Inside a track module, a beam with road rollers hangs from two side plates by way of this piece. The plates' inner faces are 132 apart. Each has two 6.6 mm holes, 19 apart along the vehicle, on a level line; take the middle of that line as datum. From below, a 25 mm square post of 6061 tube, with 2 mm walls, comes up midway between the plates to 6 mm under the datum and must be joined to this piece for good. The track's guide horns pass 39 above the datum. A bump sends up to 1.8 kN up the post, and the plates share it equally. The plates must come off for repair. Sand and salt water reach everything in there. Make 800 a year.

The post is 6061, so I take the same alloy and weld the two together. The piece is flat bar, 32 × 12, sawn to 132. Its underside then meets the post 6 mm below the screws' line, and the 32 mm width carries both screws and leaves a ledge of 3.5 mm on each side of the post for the fillet weld.

Each plate takes 900 N, 53.5 mm from the post's edge: 48 N m on a section modulus of 768 mm³, or 63 MPa. Metal softened by the weld yields at about 110, so the bar needs no gusset.

Each end has two M6 threads, 18 deep. They are tapped after welding, because the heat pulls the bar and the holes have to match the plates.

The part in CadQuery (millimetres):

```python
"""Cross member, drawn on end: x runs along the vehicle, y up and z from plate to plate.

The origin lies midway between the plates, level with the screws.
"""

import cadquery as cq

THREAD_PITCH = {3: 0.5, 4: 0.7, 5: 0.8, 6: 1, 8: 1.25, 10: 1.5, 12: 1.5, 16: 1.5}

BAY = 66
MEMBER = (32, 12)
MEMBER_SCREWS = (-9.5, 9.5)


def tapped(size, depth):
    """A tapped hole, drilled three pitches deeper than its thread."""
    r = (size - THREAD_PITCH[size]) / 2
    drilled = depth + 3 * THREAD_PITCH[size]
    return (
        cq.Workplane("XZ")
        .polyline([
            (0, 0),
            (size / 2, 0),
            (size / 2, -depth),
            (r, -depth),
            (r, -drilled),
            (0, -drilled - 0.6 * r),
        ])
        .close()
        .revolve(360, (0, 0, 0), (0, 1, 0))
    )


part = cq.Workplane("XY").box(*MEMBER, 2 * BAY)

for x in MEMBER_SCREWS:
    hole = tapped(6, 18).translate((x, 0, BAY))
    part = part.cut(hole).cut(hole.mirror("XY"))

result = part
```
